Each side of a camera drone has one arm that carries two rotors and hides their wires. Measure along the arm from the craft's centre; the arm rises 14° outward.
- Body clamp: a 12 mm round seat from 8 to 35 mm, with a shoulder at 8. At 21.6 mm, 4 mm pegs enter from above and below, about 1.4 mm deep. At 30.4 mm a 1.7 mm screw crosses. Pegs and screw stand plumb, so they lean 14° from square to the arm.
- Outer joint: a 12 mm seat from 85.2 to 101 mm, with a shoulder at 101. At 89.7 and 96.7 mm, 4 mm pegs enter level from front and rear, 1.2 mm deep.
- Inside: two 2.6 mm cable sleeves pass beside the screw; connectors 4.5 x 3.2 mm are fed through first.
- Load: 20 N upward at a rotor 105 mm out from the centre and 105 mm ahead of the arm.
- Outdoors, dry. 100,000 a year.

Between its two shoulders the arm is 93 mm long, round and hollow, so I saw it from 12 mm aluminium tube, 6063-T6, and drill it. No tool has to be made for its form.

The wall is the real choice. The load twists the arm with 20 N x 105 mm = 2.1 N m. At the root two pegs take it on a 12 mm circle, 175 N each. On a 0.5 mm wall that is 175 / (4 x 0.5) = 88 MPa of bearing pressure. On a 0.3 mm wall it would be 146 MPa. Bending at the same holes brings about 58 MPa, or 90 in the thinner wall. Simply adding the two is a rough but cautious measure: by it the thin wall passes this alloy's yield, about 215 MPa, and the thicker one stays well below.

Peg holes are 4.2 mm and the screw's hole 1.9 mm, all through both walls. The root holes are drilled 14° off square, so that pegs and screw enter plumb. The 11 mm bore passes the connectors between the pegs' tips.

The model, in CadQuery:

```python
"""Cross arm. Along X from the craft's centre."""

import math
import cadquery as cq

ROTOR_X = 105
ARM_RISE = 14
ARM_SLOPE = math.tan(math.radians(ARM_RISE))
ARM_REACH = ROTOR_X / math.cos(math.radians(ARM_RISE))
CLEAR_D = 1.9
TUBE_D = 12
ARM_WALL = 0.5
TUBE_R = TUBE_D / 2
ARM_PEG_D = 4
PEG_PLAY = 0.2
ARM_START, ARM_GAP = 8, 7.2  # from the craft's centre, and short of ARM_REACH, the point on the arm's axis 105 mm out
ARM_LENGTH = round(ARM_REACH - ARM_START - ARM_GAP, 1)
ARM_TEE_PEGS = (11.5, 18.5)  # the outer joint's pegs, back from ARM_REACH
ROOT_PIN_X = 29.5
ROOT_PEG_X = 21

ROOT_PIN_WAY = cq.Vector(ARM_SLOPE, 0, 1).normalized()
ROOT_HOLES = [((x / ROOT_PIN_WAY.z, 0, 0), d) for x, d in ((ROOT_PIN_X, CLEAR_D), (ROOT_PEG_X, ARM_PEG_D + PEG_PLAY))]

arm = (
    cq.Workplane("YZ")
    .workplane(offset=ARM_START)
    .circle(TUBE_R)
    .circle(TUBE_R - ARM_WALL)
    .extrude(ARM_LENGTH)
)

for at, d in ROOT_HOLES:
    plane = cq.Plane(origin=at, xDir=(0, 1, 0), normal=ROOT_PIN_WAY)
    arm = arm.cut(cq.Workplane(plane).circle(d / 2).extrude(TUBE_D, both=True))

arm = arm.cut(
    cq.Workplane("XZ")
    .pushPoints([(ARM_REACH - along, 0) for along in ARM_TEE_PEGS])
    .circle((ARM_PEG_D + PEG_PLAY) / 2)
    .extrude(TUBE_D, both=True)
)

result = arm
```
